Please design the part that stands between a track wheel's bearing and the frame plate. Every wheel has one on each side, so ten wheels a robot make 2,000 a year.

Along the axle, measured from the wheel's middle, the bearing's face is at 20.4 and the plate's inner face at 24. The fixed axle is 11.99 mm in diameter. The bearing is a 6001, whose inner ring is 17.1 across; its seal and outer ring turn with the wheel and must not be touched.

An M6 screw in the axle's end clamps plate, this part and bearing together; allow 6 kN. Expect water and grit.

The ring may press only on the part of the bearing that stands still. I make it 15.8 across, which leaves 0.65 mm all round inside the 17.1 inner ring, so it can't rub the seal even when it sits off centre.

The bore is 12.1, a slip fit on the axle, and the length is 3.6 to fill the gap.

The wall is thin, so I check it at the end face, where 0.3 mm is broken off the outer edge. About 66 mm² is left, and 6 kN gives 90 MPa. 6061-T6 aluminium takes that.

It is drilled and parted from bright bar of nearly the finished diameter, a short cycle that suits 2,000 a year, and anodised against the wet.

The part in build123d (millimetres):

```python
"""Wheel spacer. Z runs along the axle; z = 0 is the end on the bearing, 20.4 from the wheel's middle."""

from build123d import *

UP = (Align.CENTER, Align.CENTER, Align.MIN)
EDGE_BREAK = 0.3
FRAME_GAP = 48
WHEEL_W = 42
WHEEL_RING = 0.6
IDLER_RECESS = 7
WHEEL_CORE, IDLER_CORE = WHEEL_W - 2 * WHEEL_RING, WHEEL_W - 2 * IDLER_RECESS
AXLE_SHOULDER_D = 15.8
WHEEL_SPACER, IDLER_SPACER = ((AXLE_SHOULDER_D, 12.1, (FRAME_GAP - core) / 2) for core in (WHEEL_CORE, IDLER_CORE))


def plain_ring(outside, bore, length):
    """A turned distance ring with broken outer edges."""
    with BuildPart() as ring:
        Cylinder(outside / 2, length, align=UP)
        chamfer(ring.edges().filter_by(GeomType.CIRCLE), EDGE_BREAK)
        Hole(bore / 2)
    return ring.part


result = plain_ring(*WHEEL_SPACER)
```
